- Purpose: one of two arms that hold a track's front idler and slide with it as the belt is tensioned.
- Datum: the idler's axle.
- The idler's fixed shaft, 32.05 at its end, is pressed in across the arm.
- A yoke plate bolts against the arm's rear end, 182 behind the axle, with two M12 screws 18 above and below axle height.
- Rails above and below leave a channel 73 high. The side plate's face is 31.5 outside the face of the idler's fixed end collar, which touches the arm's inner side.
- The channel starts 70 ahead of the axle; the arm may travel 35 forward.
- Load: 28 kN rearward from the axle. The spring answers it on a line 62 higher.
- Mud, some grease; 400 a year.

A channel 73 high and 31.5 deep is nearly a stock size. Bright flat bar of 70 x 30 in S355 slides in it as drawn, with 3 mm of play in height, so no long face is milled. The arm is sawn to 214, bored and tapped.

The spring's line lies 62 above the axle, so the arm bends as well as pushes: 28,000 x 62 = 1.74 kN m. Over 30 x 70² / 6 = 24,500 mm³ that is 71 MPa, or about 78 across the tapped holes. The push adds 28,000 / (30 x 70) = 13 MPa, or 15 across the holes, so the top edge sees 84 MPa, and 93 at the holes. S355 this thick yields at 345.

The shaft's bore is 32, straight through, and sees 28,000 / (32 x 30) = 29 MPa. The load points rearward, so 16 mm of metal ahead of the bore is enough. That puts the nose 32 ahead of the axle, still inside the channel with the arm fully forward.

At the rear the offset tries to open the joint at the bottom. Tipping about the arm's top edge puts about 13 kN on the lower screw, well within an M12 in 24 mm of thread.

The part in build123d (millimetres):

```python
"""Yoke arm."""

from build123d import *

STUB_D = 32
ARM_T, ARM_H, ARM_NOSE, ARM_L = 30, 70, 32, 182
YOKE_SCREW = 12
YOKE_SCREW_PITCH = 36
YOKE_THREAD_L = 24


def half_section(points):
    """Half the section of a round piece, from (radius, z) corners."""
    with BuildSketch(Plane.XZ) as section:
        Polygon(*points, align=None)
    return section.sketch


def tapped_hole(d, pitch, deep):
    """A blind tapped hole, down from z = 0."""
    drill = (d - pitch) / 2
    with BuildPart() as hole:
        revolve(half_section([(0, 0), (d / 2, 0), (d / 2, -deep), (drill, -deep), (drill, -deep - 3 * pitch), (0, -deep - 3 * pitch - 0.6 * drill)]), Axis.Z)
    return hole.part


with BuildPart() as arm:
    with Locations((-ARM_NOSE, 0, 0)):
        Box(ARM_NOSE + ARM_L, ARM_H, ARM_T, align=(Align.MIN, Align.CENTER, Align.CENTER))
    Hole(STUB_D / 2)
    with Locations(Plane.YZ.offset(ARM_L)), GridLocations(YOKE_SCREW_PITCH, 0, 2, 1):
        add(tapped_hole(YOKE_SCREW, 1.75, YOKE_THREAD_L), mode=Mode.SUBTRACT)

result = arm.part
```
